Inside the soft side grip of an air drill there must be something stiff. That is this part.

Measured outwards from the drill's axis: a clamp band round the barrel offers an M12 × 1.5 thread that runs through to the barrel, and a flat boss face, 15.6 mm across, at 37 mm. The barrel's surface is at 21 mm and must not be touched. The grip, a moulded elastomer sleeve, is pushed on from outside; its bore is 17.2 mm and closes at 120 mm. It has to stay on without glue.

At stall the user's hand holds back 24 N m about the drill's axis, with the hand anywhere along the grip. The drill must stay light. The handle is taken off and refitted often. Quantity: 6,000 a year.

The worst grip is at the far end: 24 N m at 120 mm is 200 N, which bends the part with 200 × 83 = 16.6 N m at the boss. The weakest section is there too, a 10 mm thread relief under the shoulder. It sees 16,600 / 98 = 169 MPa, which C45 carries without heat treatment.

The relief lets the shoulder seat flat on the boss, so the joint is tight and the thread doesn't take all the bending. The stud is 14 mm long and ends 2 mm short of the barrel.

Outside the boss the body is 18 mm across, 0.8 mm more than the grip's bore, so the elastomer clings to it. That diameter is far stronger than the stud, so I drill it out to 14 mm for 73 mm from the open end to save weight. The part is turned from bar and blackened.

CAD program (CadQuery, mm):

```python
"""Handle core. Its shoulder seats on the band's boss; the stud ends short of the barrel."""

import cadquery as cq

STUD_D = 12
STUD_L = 14
BOSS_END = 37
CORE_D, CORE_Z, CORE_BORE = 18, (BOSS_END, 120), 14  # knurled under the grip
GROOVE_W = 2.5


def drilled(d, depth):
    """The room that a drill leaves, from z = 0 down to its point; depth is to the end of its full diameter."""
    return (
        cq.Workplane("XZ")
        .polyline([(0, -depth - 0.3 * d), (d / 2, -depth), (d / 2, 0), (0, 0)])
        .close()
        .revolve(360, (0, 0, 0), (0, 1, 0))
    )


CORE_DEPTH = CORE_Z[1] - CORE_Z[0] - 10

stud = (
    cq.Workplane("XY", origin=(0, 0, BOSS_END - STUD_L))
    .circle(STUD_D / 2)
    .extrude(STUD_L - GROOVE_W)
    .faces("<Z")
    .chamfer(1.2)
    .faces(">Z")
    .workplane()
    .circle((STUD_D - 2) / 2)
    .extrude(GROOVE_W)
)

core = (
    cq.Workplane("XY", origin=(0, 0, CORE_Z[0]))
    .circle(CORE_D / 2)
    .extrude(CORE_Z[1] - CORE_Z[0])
    .faces("<Z")
    .chamfer(0.5)
    .faces(">Z")
    .chamfer(1)
    .union(stud)
    .cut(drilled(CORE_BORE, CORE_DEPTH).translate((0, 0, CORE_Z[1])))
)

result = core
```
